Live and neutral of a vehicle charging socket each need a contact that grips a 6 mm plug pin and carries 32 A into a 6 mm² fine-stranded lead, which makes 40,000 a year. It seats on a shoulder in a plastic body: ahead of the shoulder a 1.2 mm deep conical lead-in opens into a 10.4 mm bore, 2 mm long, for an O-ring of 7.8 × 1.5 mm, followed by a passage that narrows to 8.7 mm; behind it are a 12.3 mm bore and, from 1.8 mm back, a cap with a 6.3 mm hole, 13 mm long, that takes up to 100 N of plug push. The earth contact's mouth lies 29.7 mm ahead of the shoulder and the pilots' 25.2 mm, and the pin must meet this contact between them; a ring of 0.3 × 3 mm flat spring steel, 7.5 mm inside, helps the grip when the metal is warm.

Grip, current and crimp meet in one turned piece. Brass C260 is ductile enough to crimp without cracking, and silver plating keeps the contact resistance low.

Two crossed slits, 16 mm deep, make four fingers. Only a 2 mm band at the mouth is bored to 5.8 mm, so a 6 mm pin spreads each finger by 0.1 mm; behind it the bore is 6.2 mm and stays clear of the pin. The steel ring sits in a groove 7.5 mm across. There the fingers have their smallest section, about 12 mm², or 32/12 = 2.7 A/mm².

The mouth lies 27.2 mm ahead of the shoulder, 2.5 mm behind earth and 2 mm ahead of the pilots. The 12 mm collar is held between shoulder and cap. A 10.2 mm step in front of it, 1.2 mm long, reaches through the lead-in and pushes the O-ring into the straight bore, where the 1.2 mm gap squeezes it by 20%. The 6 mm barrel has a 3.6 mm hole for the lead.

The part in FreeCAD (millimetres):

```python
"""Power sleeve. Z points toward the plug, from the front of the step, which lies 1.2 mm ahead of the body's shoulder."""

import FreeCAD as App
import Part
from FreeCAD import Vector
from math import radians, tan

POWER_SLEEVE = dict(bore=5.8, relief=6.2, outside=8, length=26, floor=7.5, collar=12, barrel=6, wire=3.6, slit=0.8, finger=16, clip=True)
LEAD_IN, BAND, COLLAR, BARREL, CRIMP = 0.4, 2, 3, 10, 8
CLIP_W = 3
CLIP_SEAT = 7.5
CLIP_BACK = 2.5
DRILL_POINT = 140
CONE = 1.2
PUSHER = 1.1


def turned(*corners):
    """A profile in (radius, Z), revolved."""
    points = [Vector(r, 0, z) for r, z in corners]
    profile = Part.Face(Part.makePolygon(points + points[:1]))
    body = profile.revolve(Vector(0, 0, 0), Vector(0, 0, 1), 360)
    return Part.makeSolid(body.Shells[0])


def tube(d, bore, length):
    base = Vector(0, 0, -length / 2)
    return Part.makeCylinder(d / 2, length, base).cut(Part.makeCylinder(bore / 2, length, base))


def sleeve(bore, relief, outside, length, floor, collar, barrel, wire, slit, finger, clip):
    """Four fingers, whose band at the mouth grips the plug's pin; a stepped collar; a crimp barrel."""
    end, point = -COLLAR - BARREL, 0.5 / tan(radians(DRILL_POINT / 2))
    p = turned((wire / 2, end), (barrel / 2, end), (barrel / 2, -COLLAR), (collar / 2, -COLLAR), (collar / 2, -CONE),
               (outside / 2 + PUSHER, -CONE), (outside / 2 + PUSHER, 0), (outside / 2, 0), (outside / 2, length),
               (bore / 2 + LEAD_IN, length), (bore / 2, length - LEAD_IN), (bore / 2, length - BAND), (relief / 2, length - BAND), (relief / 2, floor),
               (bore / 2, floor), (0, floor - bore * point), (0, end + CRIMP + wire * point), (wire / 2, end + CRIMP))
    if clip:
        p = p.cut(tube(collar, CLIP_SEAT, CLIP_W + 0.2).translated(Vector(0, 0, length - CLIP_BACK)))
    slot = Part.makeBox(collar, slit, 2 * finger, Vector(-collar / 2, -slit / 2, length - finger))
    for angle in (0, 90):
        p = p.cut(slot.rotated(Vector(0, 0, 0), Vector(0, 0, 1), angle))
    return p.removeSplitter()


result = sleeve(**POWER_SLEEVE)
Part.show(result)
```
